- Magnet body of a 24 V holding brake: its coil pulls an armature back against six springs.
- Datum: the pole face; angles from +x, leads at 90 degrees.
- Armature: 0.15 mm ahead, 46 mm across; the springs may press on it outside 17 mm radius.
- Springs: 4.3 mm outside, 15.7 mm free, 5.82 N/mm, 26.5 N each.
- Coil: 32.8 x 24.2 x 19 mm, with two leads leaving outward at the top under sleevings that lie 18 mm above the axis.
- Three M2.5 screws enter the pole face at 20.25 mm radius, at 30, 150 and 270 degrees, 5.7 mm deep.
- Rear plate: seat 24 mm behind the datum, bore 44.15 mm reaching 2 mm forward of it; M2.5 screws at 19 mm radius, same angles, 4 mm deep; a 2.5 mm dowel at 19 mm radius, 225 degrees.
- Shaft 11.9 mm; housing bore 49 mm.
- Annual need: 10,000.

To beat 159 N of springs the inner pole needs about 0.9 T, so the body must be magnetically soft. Plain iron powder without carbon is, and pressing it forms the coil's pocket and lead slot directly. Both faces are then ground, because the pole face sets the air gap.

The pocket runs from 24 to 33 mm, 20 mm deep, and leaves a 4 mm floor. That floor has π × 24 × 4 = 302 mm² for the flux, close to the inner pole's 320 mm².

The springs sit in the outer pole, in 4.5 mm holes with 1 mm of iron on each side. A 26.5 N load means 4.55 mm of squeeze, so 11.15 mm fitted; less the gap, the holes are 11 mm deep.

A flat 18 mm above the axis carries the sleevings. A 7 mm slot through the pole there lets the coil go in with its leads on. A 44 mm pilot centres the body, and the dowel sets its angle.

The model, in CadQuery:

```python
"""Brake body."""

import math
import cadquery as cq

LEAD_IN = 0.5
M25 = 2.5
M25_CORE = 2.05
DOWEL_D, DOWEL_FIT = 2.5, 0.01  # ISO 2338 m6, tight in its reamed hole
BRAKE_D = 46
BRAKE_L = 24
BRAKE_BORE = 13
BRAKE_FLAT = 18
BRAKE_PILOT_D = 44
BRAKE_PILOT_L = 2.3
BRAKE_PCD, SLEEVE_PCD, SPRING_PCD, BRAKE_BOLTS = 38, 40.5, 39.5, (30, 150, 270)
BRAKE_SPRINGS = [bolt + side for bolt in BRAKE_BOLTS for side in (-17, 17)]
BRAKE_TAP, BRAKE_DRILL = 7, 8.5
BRAKE_DOWEL_R = 19
BRAKE_DOWEL_TURN = 225
BRAKE_DOWEL_IN = 5
POCKET_ID, POCKET_OD, POCKET_DEEP = 24, 33, 20
LEAD_SLOT_W = 7
SPRING_HOLE = 4.5
SPRING_DEEP = 11


def polar(radius, degrees):
    return radius * math.cos(math.radians(degrees)), radius * math.sin(math.radians(degrees))


def half_section(*points):
    """The sketch of a round piece, from (radius, z) corners."""
    return cq.Workplane("XZ").polyline(points).close()


def brake_outline(flat):
    """Round, with a flat on top for the leads."""
    above = cq.Workplane("XY").box(BRAKE_D, BRAKE_D, BRAKE_L, centered=(True, False, False))
    return (
        cq.Workplane("XY")
        .circle(BRAKE_D / 2)
        .circle(BRAKE_BORE / 2)
        .extrude(BRAKE_L)
        .cut(above.translate((0, flat, 0)))
        .faces(">Y")
        .edges("|Z")
        .fillet(3)
    )


def coil_pocket():
    """Open through the outer pole at the flat, so that the coil goes in with its leads on."""
    slot = cq.Workplane("XY").box(LEAD_SLOT_W, BRAKE_D, POCKET_DEEP, centered=(True, False, False))
    return (
        cq.Workplane("XY")
        .circle(POCKET_OD / 2)
        .extrude(POCKET_DEEP)
        .union(slot)
        .edges("|Z")
        .filter(lambda e: POCKET_ID / 2 < e.Center().y < BRAKE_FLAT)
        .fillet(0.5)
        .cut(cq.Workplane("XY").circle(POCKET_ID / 2).extrude(POCKET_DEEP))
    )


pilot, shoulder = BRAKE_PILOT_D / 2, BRAKE_L - BRAKE_PILOT_L
rim = half_section(
    (pilot - LEAD_IN, BRAKE_L),
    (pilot, BRAKE_L - LEAD_IN),
    (pilot, shoulder),
    (BRAKE_D, shoulder),
    (BRAKE_D, BRAKE_L),
).revolve(360, (0, 0, 0), (0, 1, 0))

body = (
    brake_outline(BRAKE_FLAT)
    .cut(coil_pocket())
    .cut(rim)
    .copyWorkplane(cq.Workplane("XY"))
    .pushPoints([polar(SPRING_PCD / 2, a) for a in BRAKE_SPRINGS])
    .circle(SPRING_HOLE / 2)
    .cutBlind(SPRING_DEEP)
    .pushPoints([polar(SLEEVE_PCD / 2, a) for a in BRAKE_BOLTS])
    .circle(M25 / 2)
    .cutBlind(BRAKE_TAP)
    .pushPoints([polar(SLEEVE_PCD / 2, a) for a in BRAKE_BOLTS])
    .circle(M25_CORE / 2)
    .cutBlind(BRAKE_DRILL)
    .copyWorkplane(cq.Workplane("XY", origin=(0, 0, BRAKE_L)))
    .pushPoints([polar(BRAKE_PCD / 2, a) for a in BRAKE_BOLTS])
    .hole(M25, BRAKE_TAP)
    .pushPoints([polar(BRAKE_PCD / 2, a) for a in BRAKE_BOLTS])
    .hole(M25_CORE, BRAKE_DRILL)
    .pushPoints([polar(BRAKE_DOWEL_R, BRAKE_DOWEL_TURN)])
    .hole(DOWEL_D - DOWEL_FIT, BRAKE_DOWEL_IN + 0.5)
)

result = body
```
